We need a carrier for the control electronics inside a tracked robot's hull. It stands on four rubber mounts, 15 mm across with M4 threads, and must survive stair climbing.

All positions are from the carrier's centre, x forward and y left, in mm:
- Rubber mounts: (±54, ±120).
- Controller board, 100 × 130, on M3 spacers at (±45, 15) and (±45, −105).
- Radio modem, 44 × 70, 50 g: M3 threads in its base at (−28, 41) and (−28, 95).
- Video transmitter, 36 × 56, 45 g: M3 threads in its base at (28, 48) and (28, 88).

The units stand on top and are screwed from below. The room is 130 mm along x and 280 mm along y. It is dry inside, but vibrates. Ten a year.

The load is only a few hundred grams on four soft mounts, so a flat sheet will do. I take 1.5 mm 5052, 124 × 252 mm, which leaves 3 mm or more to the neighbours at each end. Everything on it is flat, so it needs no bends: a laser cuts outline and holes in one go, with no tool to pay for at ten a year.

The mounts get 4.5 mm holes, and the units and spacers eight holes of 3.4 mm. These clearances let the screws find their threads without any fitting.

Under the board nothing needs support between the spacers. A window of 72 × 102 mm there saves 72 × 102 × 1.5 mm³ of sheet, about 30 g of 125 g. Its corners have a radius of 10 mm so that vibration finds no sharp notch, and its edges stay 9 mm from the spacers' centres. The outer corners are rounded by 5 mm.

The part in build123d (millimetres):

```python
"""Rear tray. x counts from the hull's origin, so the carrier's centre lies at x = -74, y = 0; z counts up from its underside."""

from build123d import *

TRAY_T = 1.5
TRAY_HALF = 126
MOUNT_Y = 120
TRAYS = {"front": (94, 306), "rear": (-136, -12)}
TRAY_WINDOWS = [(236, 294, 42, 110), (236, 294, -110, -42), (-110, -38, -96, 6)]
BOARD_AT = (-74, -45)
BOARD_HOLE = (45, 60)
UNITS = {
    "Track driver": ((64, 74, 26), [(132, 77)]),
    "Motor driver": ((60, 72, 18), [(200, -77), (200, 0), (200, 77)]),
    "Contactor": ((44, 60, 48), [(132, 0)]),
    "Fuse holder": ((56, 72, 24), [(134, -76)]),
    "Converter": ((56, 66, 22), [(268, 0)]),
    "Radio modem": ((44, 70, 16), [(-102, 68)]),
    "Video transmitter": ((36, 56, 16), [(-46, 68)]),
}
CLEARANCE = {2.5: 2.9, 3: 3.4, 4: 4.5, 5: 5.5, 6: 6.6, 8: 9}
Z = Vector(0, 0, 1)
DOWN = (Align.CENTER, Align.CENTER, Align.MAX)


def at(point, z=Z, x=None):
    """A frame at a point, with its z and x along these."""
    return Plane(point, x_dir=x, z_dir=z).location


def corners(a, b):
    return [(i * a, j * b) for i in (-1, 1) for j in (-1, 1)]


def on_z(z, points):
    return [(p[0], p[1], z) for p in points]


def block(x, y, z, mode=Mode.ADD, r=0, along=Axis.Z):
    """A block between two values on each axis, its edges along one axis rounded by r."""
    solid = Solid.make_box(*(abs(b - a) for a, b in (x, y, z)), Plane((min(x), min(y), min(z))))
    add(solid.fillet(r, solid.edges().filter_by(along)) if r else solid, mode=mode)


def pocket(x, y, z, r=0, along=Axis.Z):
    block(x, y, z, Mode.SUBTRACT, r, along)


def holes(points, out, d, depth):
    """Holes in the face that looks toward out."""
    with Locations(*[at(p, out) for p in points]):
        Cylinder(d / 2, depth, align=DOWN, mode=Mode.SUBTRACT)


def tray_mounts(tray):
    x0, x1 = TRAYS[tray]
    return [(x, y) for x in (x0 + 8, x1 - 8) for y in (-MOUNT_Y, MOUNT_Y)]


def unit_screws(size):
    return [(0, s * (size[1] / 2 - 8)) for s in (-1, 1)]


def board_posts():
    return [(BOARD_AT[0] + x, BOARD_AT[1] + y) for x, y in corners(*BOARD_HOLE)]


which = "rear"

x0, x1 = TRAYS[which]
screws = [(x + a, y + b) for size, spots in UNITS.values() for x, y in spots for a, b in unit_screws(size)] + board_posts()
with BuildPart() as part:
    block((x0, x1), (-TRAY_HALF, TRAY_HALF), (0, TRAY_T), r=5)
    for a, b, *y in TRAY_WINDOWS:
        if x0 < a < x1:
            pocket((a, b), y, (0, TRAY_T), 10)
    holes(on_z(TRAY_T, tray_mounts(which)), Z, CLEARANCE[4], TRAY_T)
    holes(on_z(TRAY_T, [p for p in screws if x0 < p[0] < x1]), Z, CLEARANCE[3], TRAY_T)

result = part.part
```
